- If the belt of a telescopic robot arm parts, the inner stage falls onto a shock absorber. This part carries the absorber on the outer stage.
- Datum: the outer stage's flat front face (aluminium wall, 11 mm thick) and its lower end.
- Absorber: M25 × 1.5 body, 93 mm long, the last 8 mm a plain 21 mm tail. Upright, axis 14.3 mm in front of the face, tail end 167 mm above the lower end.
- Load: 400 J in 25 mm of stroke, so at least 16 kN straight down.
- The inner stage slides past 30 mm in front of the face.
- To one side, a moving rail begins 30 mm from the absorber's axis. A guide block 18 mm from the axis fills the face up to 87 mm above the lower end.
- Number a year: 120.

Sixteen kilonewtons in a gap of 30 mm calls for steel. I take bright S235 bar, 31.75 × 28.575 mm, sawn to 110 mm and zinc-plated. It leaves 1.4 mm to the passing stage.

The M25 thread leaves a wall of only 1.8 mm at the front and back, so the thread mustn't carry the blow. The bore is 33 mm deep and the absorber's tail stands on its floor: 16,000 N over 346 mm² is 46 MPa. The thread only keeps the absorber in place.

Below the bore the bar is solid, and three M8 screws at 22 mm pitch fix it to the stage. If friction gives way, each carries 5.3 kN in shear, about 160 MPa over the thread's core. The blow lands 14.3 mm in front of the face, which adds about 2.9 kN of pull in the top screw. The screw heads lie in counterbores 9 mm deep, 1 mm below the surface, because the inner stage runs so close.

The model, in CadQuery:

```python
"""Absorber holder, upright as fitted. The origin is the middle of its top end, 200 above the stage's lower end; its +y side lies on the stage's front face."""

import cadquery as cq

CLEARANCE = {3: 3.4, 4: 4.5, 5: 5.5, 6: 6.6, 8: 9, 10: 11, 12: 13, 20: 22}
COUNTERBORE = {4: 8, 5: 9.5, 6: 11, 8: 14.5, 10: 17.5}
ABSORBER = dict(d=25, pitch=1.5, long=93, tail=(21, 8), rod=8, head=20, stroke=25, out=35)
CAR_SINK = 9
HOLDER_W = 31.75
HOLDER_T = 28.575
HOLDER_L = 110
HOLDER_BORE = 33
HOLDER_HOLES = (-54, -76, -98)

holder = (
    cq.Workplane("XY", origin=(0, 0, -HOLDER_L))
    .box(HOLDER_W, HOLDER_T, HOLDER_L, centered=(True, True, False))
    .faces(">Z")
    .workplane()
    .cboreHole(
        ABSORBER["d"] - ABSORBER["pitch"],
        ABSORBER["d"],
        HOLDER_BORE - 3 * ABSORBER["pitch"],
        depth=HOLDER_BORE,
    )
    .copyWorkplane(cq.Workplane("XZ", origin=(0, -HOLDER_T / 2, 0)))
    .pushPoints([(0, z) for z in HOLDER_HOLES])
    .cboreHole(CLEARANCE[8], COUNTERBORE[8], CAR_SINK)
)

result = holder
```
